- Carries and turns the knife disc and the ejector of a vegetable cutter.
- Heights in mm from the lower face of the lower bearing, upward positive.
- Two 6204 bearings (20 bore) at 0–14 and 28–42, with a loose ring between their inner rings.
- Lip seal for a 25 mm shaft at 45–52.
- Ejector: rests at 55; driven by a 6 × 30 cross pin at 61.
- Disc: 16 mm bore, its floor rests at 91; driven by an equal pin at 73. Both lift off by hand.
- Pulley: 18 mm bore, from 0 down to −42; key 6 × 6 × 36 centred at −20.5; held by an M6 screw and a 22 mm washer.
- Loads: 23 N·m, 275 N downward, and at least 253 N of belt pull near the lower bearing.
- About 326 rpm; vegetable juice above the seal. 1,500 a year.

Juice reaches the upper end, so the shaft is 304 stainless, turned from bar and ground on its seats.

One 25 mm collar does three jobs: its lower face is the upper bearing's shoulder, the seal runs on its side, and the ejector rests on its top. Below it the journal is 20.01 mm, a light press in the bearings. The pulley seat steps down to 18 mm, so the bearings pass over it freely.

The lower end stops 1 mm short of the pulley's face. The M6 screw therefore clamps pulley, both inner rings and the ring between them against the collar.

The upper end is 15.95 mm, so the disc slides off by hand. The cross holes are the weak section: 23,000 N·mm over about 548 mm³ gives 42 MPa of nominal torsion. The holes are 0.02 mm under the pins' size, which holds the pins by press fit.

The model, in CadQuery:

```python
"""Shaft, upright. The lower bearing's lower face is at z = 9, so z is the brief's height plus 9 mm."""

from math import radians, tan
import cadquery as cq

TIGHT, BEARING_FIT = 0.02, 0.01  # interference of the press fits
BEARING_W = 14
BEARING_Z = (9, 37)
TAP_DEPTH = 16
PULLEY_BORE = 18
PULLEY_LOW = -33
KEY_W, KEY_L, KEY_Z = 6, 36, -11.5  # key DIN 6885, keyways JS9
JOURNAL_D, COLLAR_D, COLLAR_TOP, SPINDLE_D, SPINDLE_TOP, RUNNING_FIT = 20, 25, 64, 16, 100, 0.05
PEG_D, PEG_L, PEG_Z = 6, 30, (70, 82)


def blind(d, depth):
    """A drilled hole along +z, with the drill's point."""
    return turned((0, 0), (d / 2, 0), (d / 2, depth), (0, depth + d / 2 / tan(radians(59))))


def tapped(d, core, depth):
    """A blind thread along +z, drilled three pitches deeper."""
    thread = cq.Workplane("XY").circle(d / 2).extrude(depth)
    return blind(core, depth + 3 * (d - core)).union(thread)


def turned(*profile):
    """A round piece from its half section, as (radius, z)."""
    return cq.Workplane("XZ").polyline(profile).close().revolve(360, (0, 0, 0), (0, 1, 0))


SHAFT = [(PULLEY_BORE / 2 - 1, PULLEY_LOW + 1), (PULLEY_BORE / 2 - 0.01, PULLEY_LOW + 2), (PULLEY_BORE / 2 - 0.01, BEARING_Z[0] + 0.5), (JOURNAL_D / 2 - 0.5, BEARING_Z[0] + 0.5),
         ((JOURNAL_D + BEARING_FIT) / 2, BEARING_Z[0] + 1.5), ((JOURNAL_D + BEARING_FIT) / 2, BEARING_Z[1] + BEARING_W), (COLLAR_D / 2, BEARING_Z[1] + BEARING_W), (COLLAR_D / 2, COLLAR_TOP - 1.5),
         (COLLAR_D / 2 - 0.6, COLLAR_TOP), ((SPINDLE_D - RUNNING_FIT) / 2, COLLAR_TOP), ((SPINDLE_D - RUNNING_FIT) / 2, SPINDLE_TOP - 1), (SPINDLE_D / 2 - 1, SPINDLE_TOP)]
KEYWAY_FLOOR = PULLEY_BORE / 2 - 3.5

keyway = (
    cq.Workplane("YZ", origin=(KEYWAY_FLOOR, 0, KEY_Z))
    .slot2D(KEY_L, KEY_W, 90)
    .extrude(KEY_W)
)
pegs = (
    cq.Workplane("YZ")
    .pushPoints([(0, z) for z in PEG_Z])
    .circle((PEG_D - TIGHT) / 2)
    .extrude(PEG_L / 2, both=True)
)

shaft = (
    turned((0, PULLEY_LOW + 1), *SHAFT, (0, SPINDLE_TOP))
    .cut(tapped(6, 5, TAP_DEPTH).translate((0, 0, PULLEY_LOW + 1)))
    .cut(keyway)
    .cut(pegs)
)

result = shaft
```
